Between a cart's stub axle and the folding arm under its floor, this block passes on the wheel's tilting moment of up to 106 Nm one way and 24 Nm the other. Take the axle's axis as the datum. The block nests in a pressed bracket whose channel is 19 mm deep, with a 32 mm flat crown, 5 mm inside corners and walls that slope by 10 degrees; it must not turn there. The stub's M16 x 1.5 thread reaches 18 mm in from the crown's inner face. The arm is 40 mm high and 20 mm wide. It swings up to 76 degrees on an upright 10 mm pin, 48.5 mm in from that face, with its middle 37 mm below the axis. The cart's side panel closes the channel's open side, but for a notch 44 mm wide, open at the bottom, whose top is 7 mm below the axis. The floor's edge passes 4 mm below the axis, inboard of the bracket. Expect salt water; 6,000 a year.

All the shape that matters lies in one side view: a thick back for the thread and a fork for the arm. So the block is a 42 mm slice of 6061-T6 extrusion, and only the fork's gap, chamfers, thread and pin hole are machined.

The back is 18.5 mm thick, which uses the full 18 mm of stub. Its 6 mm chamfers clear the bracket's corners, and its flanks then lie close to the sloping walls, so the block can't turn when the stub is tightened.

The fork's gap is 40.4 mm, 0.4 mm more than the arm. As extruded, a gap this deep can be out by half a millimetre or more, so it is extruded 1.5 mm narrower and milled to size. Its jaws are 7.8 mm thick and 48.2 mm apart between their middles. At 106 Nm each takes 2.2 kN, or 2,200 / (10 x 7.8) = 28 MPa of bearing. The fork's top is 9 mm below the axis and passes under the floor's edge and, with 2 mm to spare, under the top of the panel's notch, which leaves 1 mm on each side. The pin hole is reamed through both jaws in one pass to keep it in line.

The part in OpenSCAD (millimetres):

```openscad
/* Axle block. Takes the stub's thread, and passes the wheel's moment to the arm.
y is the height above the ground, with the axle's axis at y = 254; z = 0 is the crown's inner face, and z points outward. */

$fn = 96;

SIDES = [-1, 1];
SHEET = 1.5;
BED_Y = 289;
SIDE_Y = BED_Y + SHEET;
AXLE_FORM_T = 3;
AXLE_FORM_DEPTH = 19;
TYRE_D = 508;
AXLE_Z = TYRE_D / 2;
BRACKET_Y = SIDE_Y + AXLE_FORM_DEPTH + AXLE_FORM_T;
STUB_M = 16;
ARM_H = 40;
ARM_Z = 217;
KINGPIN = 10;
KINGPIN_Y = 261;
FORK_GAP = ARM_H + 0.4;
FORK_END = 11;
BLOCK_W = 42;
BLOCK_T = 18.5;
BLOCK_TOP = 272;
BLOCK_FORK = 56;
BLOCK_CHAMFER = 6;
BLOCK_FILLET = 0.8;
BLOCK_LOW = ARM_Z - BLOCK_FORK / 2;
KINGPIN_IN = BRACKET_Y - AXLE_FORM_T - KINGPIN_Y;  // from the block's back

// A back that fills the axle bracket, and a fork for the arm. Its x is the height on the cart; y points outward from the bracket's crown.
module block_section() {
    reach = KINGPIN_IN + FORK_END;
    polygon([
        [BLOCK_LOW, 0],
        [BLOCK_TOP, 0],
        [BLOCK_TOP, -BLOCK_T],
        [BLOCK_LOW + BLOCK_FORK, -BLOCK_T],
        [BLOCK_LOW + BLOCK_FORK, -reach],
        [ARM_Z + FORK_GAP / 2, -reach],
        [ARM_Z + FORK_GAP / 2, -BLOCK_T],
        [ARM_Z - FORK_GAP / 2, -BLOCK_T],
        [ARM_Z - FORK_GAP / 2, -reach],
        [BLOCK_LOW, -reach],
    ]);
}

module block() {
    rotate([90, 0, 90])
        linear_extrude(BLOCK_W, center = true)
            // rounds the inner and the outer corners
            offset(r = BLOCK_FILLET)
                offset(r = -2 * BLOCK_FILLET)
                    offset(delta = BLOCK_FILLET)
                        block_section();
}

// it nests in the bracket, and can't turn
module corners() {
    for (s = SIDES)
        translate([s * BLOCK_W / 2, 0, 0])
            rotate([-90, 0, 0])
                cylinder(r = BLOCK_CHAMFER, h = 2 * BLOCK_TOP, $fn = 4);
}

module stub_hole() {
    translate([0, AXLE_Z, 0])
        cylinder(d = STUB_M, h = 4 * BLOCK_T, center = true);
}

module kingpin_hole() {
    translate([0, ARM_Z, -KINGPIN_IN])
        rotate([90, 0, 0])
            cylinder(d = KINGPIN, h = 2 * BLOCK_FORK, center = true);
}

difference() {
    block();
    corners();
    stub_hole();
    kingpin_hole();
}
```
